Background: a socket's lid must shut itself even on a panel that faces up, where gravity holds it open.

Requirements, measured from the hinge pin's axis:
- The pin is 5 mm thick; 27 mm of its length is free between the lid's knuckles.
- The lid's arm passes 5.3 mm from the axis and reaches 8 mm out; it may be pushed there.
- A housing bar, whose face is 5 mm from the axis and starts about 7 mm behind it, can take the reaction.
- Lid and ring weigh about 0.1 kg, centred 58 mm from the pin.
- The lid turns through 115° and must still be pressed when shut.
- Opening it must take under 10 N, 107 mm from the pin.
- Outdoors, wet; 20,000 a year.

The lid's weight can resist with at most 0.1 × 9.81 × 58 ≈ 57 N mm. The user's limit is 10 × 107 = 1,070 N mm. A torsion spring on the pin fits between the two.

It is coiled from 1.4 mm stainless spring wire at 8.5 mm mean diameter, with about 16 coils. Its rate is E d⁴ / (64 D n) = 83 N mm per radian. Coiled to be wound 55° with the lid shut, it gives about 80 N mm there and 250 N mm at 115°, or 2.3 N at the lid's edge.

Opening winds it tighter, so it shrinks. Its 7.1 mm inside leaves ample room over the 5 mm pin. Outside it is 9.9 mm, which clears the arm. At a pitch of 1.5 mm the coils take about 26 mm of the 27.

Two straight legs, each 9 mm long, leave the coil at a tangent and reach the bar and the arm.

CAD program (CadQuery, mm):

```python
"""Lid spring. Opening the lid winds it tighter

Drawn in place with the lid open 75 degrees, the pin's axis along z.
Free, it must be coiled with 130 degrees less wind than drawn: 55 for the shut lid and 75 for the opening.
"""

from math import acos, atan2, cos, degrees, hypot, radians, sin
import cadquery as cq

LID_POSE = 75
BRIDGE_BACK = 5.3
BRIDGE_UP = 8
WIRE = 1.4
COIL_R = 4.25
COILS = 16
COIL_PITCH = 1.5
LEG = 9
LEG_ANGLE = 90 + degrees(atan2(BRIDGE_UP, BRIDGE_BACK) - acos((COIL_R + WIRE / 2) / hypot(BRIDGE_UP, BRIDGE_BACK)))
WRAP = 360 * COILS + LEG_ANGLE + LID_POSE
COIL_L = COIL_PITCH * WRAP / 360


def polar(radius, angle):
    return radius * cos(radians(angle)), radius * sin(radians(angle))


coil = cq.Wire.makeHelix(COIL_PITCH, COIL_L, COIL_R)
start, end = coil.startPoint(), coil.endPoint()
path = cq.Wire.assembleEdges(
    [
        cq.Edge.makeLine(cq.Vector(COIL_R, -LEG, 0), start),
        *coil.Edges(),
        cq.Edge.makeLine(end, end + cq.Vector(*polar(LEG, WRAP + 90), 0)),
    ]
)

spring = (
    cq.Workplane("ZX", origin=(COIL_R, -LEG, 0))
    .circle(WIRE / 2)
    .sweep(path, isFrenet=True, transition="transformed")
)

result = spring
```
